Inside a robot wrist an 8 mm motor cable runs down through a hollow shaft that spins at up to 1,530 rpm, and this part keeps the two apart while it turns slowly with the wrist. From the underside of the wrist's 10 mm web, on the axis: the web has a 24 mm hole and two M4 threads on a 35 mm circle, and the spinning shaft, 21 mm inside, reaches from 11 to 114 mm up. Below the web, six screw heads of 8.5 mm on a 58 mm circle limit the room, the cable twists by half a turn each way at the upper end, and 20 pieces are needed a year.

The space between cable and shaft calls for a thin tube, and the web calls for a flange with a spigot. At 20 a year I print all three as one piece in PA12, which needs no tool and is kind to the cable's jacket.

The tube is 19 mm outside, 1 mm clear of the shaft all round, and 16 mm inside, twice the cable's width. It rises 119 mm, so it ends 5 mm above the shaft and the cable can't touch the spinning edge. Both ends of the bore are rounded by 1 mm where the cable bends and twists.

A 23.6 mm spigot, 8 mm long, centres it in the web. The 3 mm flange is 44 mm across, which leaves nearly 3 mm to the screw heads, and has two 4.5 mm holes.

CAD program (CadQuery, mm):

```python
"""Guard tube. Its origin lies under the neck's web."""

import cadquery as cq

SWIVEL_H, SWIVEL_OUT = 25, 22  # hollow strain wave unit, size 20
NECK_L = 130
NECK_GAP = 5
NECK_WEB = 10
NECK_WAY = 24
# turns with the neck and keeps the cable off the reducer's fast shaft
GUARD_D, GUARD_BORE, GUARD_TOP = 19, 16, 62
GUARD_FLANGE = (44, 3)
GUARD_SCREWS = 35
CLEARANCE = {4: 4.5}

NECK_SEAT = NECK_L + NECK_GAP - SWIVEL_H - SWIVEL_OUT

flange_d, flange_t = GUARD_FLANGE
length = GUARD_TOP + NECK_GAP + NECK_L - NECK_SEAT + NECK_WEB

flange = cq.Workplane("XY").circle(flange_d / 2).extrude(-flange_t)
spigot = (
    cq.Workplane("XY")
    .circle((NECK_WAY - 0.4) / 2)
    .extrude(NECK_WEB - 2)
    .faces(">Z")
    .edges()
    .chamfer(1)
)
tube = cq.Workplane("XY").circle(GUARD_D / 2).extrude(length)
bore = (
    cq.Workplane("XY")
    .workplane(offset=-flange_t)
    .circle(GUARD_BORE / 2)
    .extrude(flange_t + length)
)
screws = (
    cq.Workplane("XY")
    .polarArray(GUARD_SCREWS / 2, 90, 360, 2)
    .circle(CLEARANCE[4] / 2)
    .extrude(-flange_t)
)

guard = (
    flange.union(spigot)
    .union(tube)
    .cut(bore)
    .faces("<Z or >Z")
    .edges(cq.selectors.RadiusNthSelector(0))
    .fillet(1)
    .cut(screws)
)

result = guard
```
